Panel on top of a robot's outer arm, where the gripper's lines plug in. Positions in mm from the elbow's axis, x away from the tool.

- It closes an opening in the hood, from x = −164 to 24, 51 mm wide at the front and 61 at the rear. The hood's edge rests on it.
- Stand below: M4 threads at (16, ±22) and (−36, ±22) for the panel, and at (−58, ±22) and (−124, ±19.5) for the hood's screws, which pass through.
- On y = 0: conduit swivel M36 at −6, lamp M16 at −52, push button M12 at −124, 15-pin D-sub across the arm at −148, with M3 posts 33.3 apart.
- Air unions: M12 at (−73, 9) and (−99, 9), M10 at (−73, −9) and (−99, −9).
- An earth stud, M4, at (−88, −18), pointing down; the earth lead's lug bears on the panel's underside.
- Plugged by hand; indoors.
- 600 a year.

Nearly everything here is a hole in a flat face, so the panel is one laser-cut sheet without bends. I choose 3 mm DC01: the D-sub's posts get six turns of M3 thread in the sheet itself, the earth stud can be pressed in, and the panel stays stiff when someone pushes a plug home.

The outline is the hood's opening grown by 2 mm all round, 192 mm long and 55 to 65 wide, so the hood's edge always lands on metal. Threaded fittings get holes 0.4 mm over their thread, and are held by their own nuts. The D-sub's cut-out is 11 x 28 mm. Eight 4.5 mm holes serve the panel's and the hood's screws. The face is powder coated, with the threads and the earth point masked.

The part in FreeCAD (millimetres):

```python
"""User panel."""

import FreeCAD as App
import Part
from FreeCAD import Vector

CLEAR = {3: 3.4, 4: 4.5, 5: 5.5, 6: 6.6, 8: 9}
PANEL_T = 3
PANEL_PLAY = 0.2
CONDUIT_THREAD = 36
RECESS_X = (-164, 24)
RECESS_W = (25.5, 30.5)
RECESS_R = 9
PANEL_LAP = 2
PANEL_SCREW_XY, HOOD_SCREW_XY = ((16, 22), (-36, 22)), ((-58, 22), (-124, 19.5))
LAMP_X = -52
LAMP_THREAD = 16
BUTTON_X = -124
BUTTON_THREAD = 12
PANEL_AIR = {6: ((-73, 9), (-99, 9)), 4: ((-73, -9), (-99, -9))}
PANEL_EARTH_XY = (-88, -18)
AIR_THREAD = {6: 12, 4: 10}
SOCKET_X = -148
SOCKET_CUT = (28, 11, 2)
SOCKET_PITCH = 33.3
SWIVEL_X = -6


def both(*points):
    return [(x, side * y) for x, y in points for side in (1, -1)]


PANEL_SCREWS = both(*PANEL_SCREW_XY)
HOOD_SCREWS = both(*HOOD_SCREW_XY)
PANEL_JACKS = both((SOCKET_X, SOCKET_PITCH / 2))


def discs(d, z0, z1, at):
    return [Part.makeCylinder(d / 2, z1 - z0, Vector(x, y, z0)) for x, y in at]


def rounded(points, radius, z0, z1):
    """A polygon with rounded corners, extruded from z0 to z1."""
    corners = [Vector(x, y, z0) for x, y in points]
    face = Part.Face(Part.makePolygon(corners + corners[:1]))
    solid = face.extrude(Vector(0, 0, z1 - z0))
    uprights = [e for e in solid.Edges if e.BoundBox.ZLength > (z1 - z0) / 2]
    return solid.makeFillet(radius, uprights)


def mirrored(*half):
    return [*((x, -y) for x, y in half), *half[::-1]]


def rectangle(length, width, radius, at, z0, z1):
    x, y = at
    points = mirrored((-length / 2, width / 2), (length / 2, width / 2))
    return rounded([(x + px, y + py) for px, py in points], radius, z0, z1)


def recess_plan(outward, z0, z1):
    (front, rear), (narrow, wide) = RECESS_X, RECESS_W
    points = mirrored((front - outward, narrow + outward), (rear + outward, wide + outward))
    return rounded(points, RECESS_R + outward, z0, z1)


panel = recess_plan(PANEL_LAP, 0, PANEL_T)
cuts = discs(CLEAR[4], 0, PANEL_T, at=PANEL_SCREWS + HOOD_SCREWS)
for thread, x in ((CONDUIT_THREAD, SWIVEL_X), (LAMP_THREAD, LAMP_X), (BUTTON_THREAD, BUTTON_X)):
    cuts += discs(thread + 2 * PANEL_PLAY, 0, PANEL_T, at=[(x, 0)])
for tube, places in PANEL_AIR.items():
    cuts += discs(AIR_THREAD[tube] + 2 * PANEL_PLAY, 0, PANEL_T, at=places)
cuts.append(rectangle(SOCKET_CUT[1], SOCKET_CUT[0], SOCKET_CUT[2], (SOCKET_X, 0), 0, PANEL_T))
cuts += discs(3, 0, PANEL_T, at=PANEL_JACKS)
cuts += discs(4, 0, PANEL_T, at=[PANEL_EARTH_XY])

result = panel.cut(cuts)
Part.show(result)
```
